A robot's shoulder roll drive, a cylinder 72 mm across, is held between a cradle and a removable outer half, which is the part wanted. Put the origin on the drive's axis, y along it, x outward. The cradle covers y = ±31 and ends 0.5 mm short of the axis plane, with M4 threads at y = ±20, z = ±40.5. A hardened 4 mm pin stands 5.5 mm out of the drive at y = -8.85, pointing along +x. A thin dome closes the end at y = 31 with two M3 screws, 39.5 mm from the axis and 50 degrees either side of +x. The drive's reaction is 120 N m at peak and must not creep round. Each robot has two, so 240 are made a year.

Friction alone could let the drive creep under reversing torque, so the cap both clamps the case and keys it. It is a half ring milled from 7075, 62 mm long, with a 72 mm bore and a 7 mm wall.

The cap stops 0.5 mm short of the axis plane. That leaves 1 mm between the halves, so the four M4 screws squeeze the drive and not each other. Their heads sit in deep counterbores on 7 mm of metal, in lugs that run out straight from the ring.

A 4.1 mm blind hole in the bore takes the pin. If friction gave nothing, 120 N m would put about 3.1 kN on it, or 140 MPa on the hole's side, which 7075 bears. Two M3 threads in the end face hold the dome. Both ends have a 1 mm chamfer.

CAD program (CadQuery, mm):

```python
"""Shoulder cap."""

import math
import cadquery as cq


def polar(radius, angle):
    return radius * math.cos(math.radians(angle)), radius * math.sin(math.radians(angle))


CLAMP_GAP = 0.5
DOWEL_PLAY = 0.1  # of a drive's dowels in its links: the bore or the pilot centres it, and they only take torque
RING_SKIN = 0.85
MEDIUM_D = 72  # housing
MEDIUM_GEAR_END = 28  # to the reducer's back
MEDIUM_RING_ROOTS_D = 0.5 * (120 + 2.5)
DRUM_R, DRUM_LUG, DRUM_Y, ARM_ROLL_FACE = 43, 45, 31, -34


def hull(plane, radius, lug, start):
    """A ring's outside on the +u side, running out straight into a lug at each end."""
    corner = (start + 10, lug)
    touch = math.degrees(math.atan2(lug, corner[0]) - math.acos(radius / math.hypot(*corner)))
    upper = [polar(radius, touch), corner, (start, lug)]
    corners = [*upper, *[(u, -v) for u, v in reversed(upper)]]
    return plane.polyline(corners).threePointArc((radius, 0), corners[0]).close()


body = (
    hull(cq.Workplane("XZ", origin=(0, DRUM_Y, 0)), DRUM_R, DRUM_LUG, CLAMP_GAP)
    .extrude(2 * DRUM_Y)
    .faces("<Y or >Y").edges().chamfer(1)
)
bore = cq.Workplane("XZ", origin=(0, DRUM_Y, 0)).circle(MEDIUM_D / 2).extrude(2 * DRUM_Y)
body = body.cut(bore)

# M4 clamp screws: clearance holes with counterbores
seats = cq.Workplane("YZ", origin=(8 - CLAMP_GAP, 0, 0)).rarray(40, 81, 2, 2)
body = body.cut(seats.circle(4.5 / 2).extrude(-8)).cut(seats.circle(7.5 / 2).extrude(20))

# In a clamp: the hole for the end of a longer cross pin, which places the drive and keeps it from creeping round.
pin_d, pin_length = 4, 10
pin_x = MEDIUM_RING_ROOTS_D / 2 + RING_SKIN + pin_length - 6
pin_y = ARM_ROLL_FACE + MEDIUM_GEAR_END - pin_d / 2 - RING_SKIN
key_seat = cq.Workplane("YZ", origin=(pin_x, pin_y, 0)).circle((pin_d + DOWEL_PLAY) / 2).extrude(6.3)
body = body.cut(key_seat)

# M3 threads for the dome's screws, each with its tapping drill's end
threads = cq.Workplane("XZ", origin=(0, DRUM_Y, 0)).pushPoints(
    [polar((DRUM_R + MEDIUM_D / 2) / 2, a) for a in (-50, 50)]
)
body = body.cut(threads.circle(3 / 2).extrude(5)).cut(threads.circle(2.5 / 2).extrude(6))

result = body
```
